On top of a servo motor, power leads must turn from vertical into a horizontal socket. Design the body that encloses that turn, 3,000 a year. Origin: middle of its footprint on the motor's flat.
- Motor: four M4 threads on a 43 mm square. Leads rise through an 18 mm hole 8.5 mm behind the origin; an earth screw with lug stands 10 mm in front. The body must also fit turned by 90° or 180°. Grooves in the flat begin 28.4 mm either side.
- Socket: seat vertical, 33.5 mm behind the origin, centred 33.3 mm up; 41 mm square flange, four M3 screws on a 31.8 mm square; its 25.6 mm insert reaches 12 mm inside.
- Lid: closes a 45° face, high at the rear, through a point 1.75 mm behind and 33.8 mm up; two M3 screws, 37.2 mm apart across it. Contacts are plugged in through this opening.

IP65, about 95 °C, earthed through its joints. At most 70 mm high.

A hollow body with two openings at right angles suits die casting in A380. It parts on its middle plane, with slides through base and outlet, so the outside has 1.5° of draft from that plane.

The base is 53 mm square and stays between the grooves. Square screws let it face four ways. The room inside is 37 × 32.4 mm at the bottom, enough to clear earth lug and leads in each position.

The sloping face opens up and forwards, in line with the socket, so a contact goes straight in from the front. Just under that face the room narrows to about 32.5 × 26 mm, which leaves metal for an O-ring groove inside the lid's screws. The throat to the socket is 27.4 mm at its mouth and tapers by 2° a side, still clear of the insert.

All three joint faces are milled, with O-ring grooves 1.15 mm deep for a 1.5 mm cord. The faces therefore meet metal to metal and carry the earth.

The model, in CadQuery:

```python
"""Elbow."""

from math import radians, tan
import cadquery as cq

PITCH = {2: 0.4, 3: 0.5, 4: 0.7, 5: 0.8, 6: 1, 8: 1.25, 16: 1}
CLEAR = {3: 3.4, 4: 4.5, 6: 6.6}
DRILL_POINT = 140
FACE_DEPTH = 1.15
FACE_WIDTH = 2.2
BASE, BASE_T, BASE_R, BASE_SCREWS, SPOT_D, SPOT_Z = 53, 5.6, 5, 43, 7.6, 5
ELBOW_FRONT, ELBOW_REAR, ELBOW_W, ELBOW_FACE_W, FACET, ELBOW_DRAFT = -20, 23.5, 44, 28, 8.5, 1.5
ELBOW_MID, SEAM_Z, SEAM_TILT = (ELBOW_FRONT + ELBOW_REAR) / 2, 33.8, 45
ROOM_L, ROOM_W, ROOM_R, THROAT_D = 37, 32.4, 7, 26
MOUTH_L, MOUTH_W, MOUTH_R, MOUTH_DEPTH = 34, 27.2, 4.5, 4  # the room narrows under the seam, for the lid's O-ring
BASE_SEAL, LID_SEAL, OUTLET_SEAL = (45.5, 45.5, 15), (54, 30.2, 6), (31.5, 31.5, 15.75)  # length, width and corner radius of each O-ring's middle line
NECK_W, NECK_H, NECK_R = 33, 34, 7
OUTLET, OUTLET_R, OUTLET_FROM, OUTLET_TO, OUTLET_Z, OUTLET_SCREWS = 41, 4.5, 26, 33.5, 33.3, 31.8  # flange of shell size 22
LID_SCREWS = 37.2


def corners(w, h):
    return [(i * w / 2, j * h / 2) for i, j in ((1, 1), (-1, 1), (-1, -1), (1, -1))]


def slope(angle):
    return tan(radians(angle))


BASE_HOLES = corners(BASE_SCREWS, BASE_SCREWS)
OUTLET_HOLES = corners(OUTLET_SCREWS, OUTLET_SCREWS)
LID_HOLES = [(0, LID_SCREWS / 2), (0, -LID_SCREWS / 2)]
LID_TAP = 8.5
OUTLET_TAP = 5.3
BASE_FACE = cq.Plane(origin=(0, 0, 0), xDir=(1, 0, 0), normal=(0, 0, -1))
SEAM = cq.Plane(origin=(ELBOW_MID, 0, SEAM_Z), xDir=(1, 0, slope(SEAM_TILT)), normal=(-slope(SEAM_TILT), 0, 1))
OUTLET_FACE = cq.Plane(origin=(OUTLET_TO, 0, OUTLET_Z), xDir=(0, 1, 0), normal=(1, 0, 0))


def beyond(plane, offset=0):
    """A large block on the outer side of a plane, to face the part with."""
    return cq.Workplane(plane).workplane(offset=offset).rect(200, 200).extrude(200)


def drill_depth(m, thread):
    return thread + 3 * PITCH[m]


def point_of(d):
    return d / 2 / slope(DRILL_POINT / 2)


def tapped_holes(plane, points, m, thread):
    core, depth = round(m - PITCH[m], 1), drill_depth(m, thread)
    hole = (
        cq.Workplane("XZ")
        .polyline([(0, 0), (m / 2, 0), (m / 2, -thread), (core / 2, -thread), (core / 2, -depth),
                   (0, -depth - point_of(core))])
        .close()
        .revolve(360, (0, 0, 0), (0, 1, 0))
        .val()
    )
    return cq.Workplane(plane).pushPoints(points).eachpoint(lambda loc: hole.moved(loc), True)


def rounded(length, width, radius, grow=0.0):
    """A circle or rounded rectangle, grown all round."""
    if length == 2 * radius:
        return cq.Sketch().circle(radius + grow)
    return cq.Sketch().rect(length + 2 * grow, width + 2 * grow).vertices().fillet(radius + grow)


def face_groove(plane, seal):
    island = cq.Workplane(plane).placeSketch(rounded(*seal, -FACE_WIDTH / 2)).extrude(-FACE_DEPTH)
    return cq.Workplane(plane).placeSketch(rounded(*seal, FACE_WIDTH / 2)).extrude(-FACE_DEPTH).cut(island)


def drafted_block(x0, x1, z0, z1, width):
    """A block that narrows both ways from the elbow's parting, y = 0."""
    return (
        cq.Workplane("XZ")
        .moveTo(x0, z0)
        .rect(x1 - x0, z1 - z0, centered=False)
        .extrude(width / 2, taper=ELBOW_DRAFT)
        .mirror("XZ", union=True)
    )


def elbow_outside():
    """The elbow before its base, seam and outlet are faced."""
    face, side, crown = ELBOW_FACE_W / 2, ELBOW_W / 2, ELBOW_FACE_W / 2 * slope(ELBOW_DRAFT)
    half = [(ELBOW_FRONT, face), (ELBOW_FRONT + FACET, side), (ELBOW_REAR - FACET, side), (ELBOW_REAR, face)]
    base = (
        drafted_block(-BASE / 2, BASE / 2, -2, BASE_T + 0.4, BASE)
        .faces("<Y or >Y").edges("|Z").fillet(BASE_R)
    )
    outlet = (
        drafted_block(OUTLET_FROM - 0.5, OUTLET_TO + 2, OUTLET_Z - OUTLET / 2 - 0.3, OUTLET_Z + OUTLET / 2 + 0.3, OUTLET)
        .faces("<Y or >Y").edges("|X").fillet(OUTLET_R)
    )
    neck = (
        drafted_block(ELBOW_REAR - FACET, OUTLET_FROM + 2, OUTLET_Z - NECK_H / 2, OUTLET_Z + NECK_H / 2, NECK_W)
        .faces("<Y or >Y").edges("|X").fillet(NECK_R)
    )
    return (
        cq.Workplane("XY")
        .polyline([(ELBOW_FRONT - crown, 0), *[(x, -y) for x, y in half], (ELBOW_REAR + crown, 0), *half[::-1]])
        .close()
        .extrude(OUTLET_Z + OUTLET / 2 + 2.5)
        .edges("|Z")
        .filter(lambda e: abs(e.Center().y) > 1 and e.Center().x < ELBOW_REAR - 1)
        .fillet(1.5)
        .union(drafted_block(ELBOW_REAR - 3, OUTLET_FROM + 1, OUTLET_Z - OUTLET / 2 + 1, OUTLET_Z + OUTLET / 2 - 0.5, ELBOW_FACE_W - 1))
        .union(neck)
        .union(base)
        .union(outlet)
    )


def elbow_room():
    floor = cq.Workplane("XY", origin=(ELBOW_MID, 0, 0))
    room = floor.placeSketch(rounded(ROOM_L, ROOM_W, ROOM_R)).extrude(2 * SEAM_Z - 8, taper=1.3)
    mouth = (
        cq.Workplane("XY", origin=(ELBOW_MID, 0, 0))
        .placeSketch(rounded(MOUTH_L, MOUTH_W, MOUTH_R))
        .extrude(2 * SEAM_Z - 8, taper=1.3)
    )
    return room.cut(beyond(SEAM, -MOUTH_DEPTH)).union(mouth)


def elbow_throat():
    radius, length = THROAT_D / 2 + 0.7, OUTLET_TO + 1 - ELBOW_REAR + FACET
    return cq.Workplane(obj=cq.Solid.makeCone(
        radius, radius - length * slope(2), length,
        pnt=cq.Vector(OUTLET_TO, 0, OUTLET_Z), dir=cq.Vector(-1, 0, 0),
    ))


elbow = elbow_outside()
for plane in (BASE_FACE, SEAM, OUTLET_FACE):
    elbow = elbow.cut(beyond(plane))
elbow = elbow.cut(elbow_room()).cut(elbow_throat())
for plane, seal in ((BASE_FACE, BASE_SEAL), (SEAM, LID_SEAL), (OUTLET_FACE, OUTLET_SEAL)):
    elbow = elbow.cut(face_groove(plane, seal))

spots = cq.Workplane("XY", origin=(0, 0, SPOT_Z)).pushPoints(BASE_HOLES).circle(SPOT_D / 2).extrude(2)
holes = cq.Workplane("XY", origin=(0, 0, SPOT_Z)).pushPoints(BASE_HOLES).circle(CLEAR[4] / 2).extrude(-BASE_T)

result = (
    elbow
    .cut(spots)
    .cut(holes)
    .cut(tapped_holes(SEAM, LID_HOLES, 3, LID_TAP))
    .cut(tapped_holes(OUTLET_FACE, OUTLET_HOLES, 3, OUTLET_TAP))
)
```
